- Keeps a toothed belt from sliding down off its pulley; the shafts are vertical.
- The same part serves two 3GT pulleys: 54 teeth, Ø50.8 over the tips, and 56 teeth, Ø52.7. The larger belt's back runs at Ø55.2.
- Under the teeth each pulley has a step Ø45.96, 2 mm long. Metal from the step's last millimetre is rolled over the part to hold it.
- Pulley and flange are fitted together through a bore of Ø56.
- Load: only the weight and side drift of a belt 10 or 15 mm wide.
- Dry room, 1,200 a year.

Two diameters squeeze the rim: it should cover the belt's back at Ø55.2 and still pass a Ø56 bore. I make it Ø55.6, which leaves 0.2 mm a side on both counts.

The bore is 46 mm, an easy fit on the step, and the ring is 1 mm thick, so the step's last millimetre stays free for rolling over. The load is slight, so 6061 will do. The ring is bored and parted off a tube, which wastes little metal.

The face toward the belt is flat out to Ø52.8, just past the larger pulley's tips, and carries the belt's teeth. Over the last 1.4 mm it falls away by 0.3 mm, so a drifting belt is led in and does not catch on a sharp edge.

The model, in CadQuery:

```python
"""Nut flange."""

import cadquery as cq

NUT_D = 56
RIM_T = 1
FLANGE_SEAT = 46
NUT_RIM = NUT_D - 0.4
FLARE = (1.4, 0.3)


def flange_section(d, bore):
    """The face on z = 0 lies against the teeth, and falls away at the rim to lead the belt in."""
    return [(bore / 2, -RIM_T), (d / 2, -RIM_T), (d / 2, -FLARE[1]), (d / 2 - FLARE[0], 0), (bore / 2, 0)]


d = NUT_RIM
bore = FLANGE_SEAT

result = (
    cq.Workplane("XZ")
    .polyline(flange_section(d, bore))
    .close()
    .revolve(360, (0, 0, 0), (0, 1, 0))
)
```
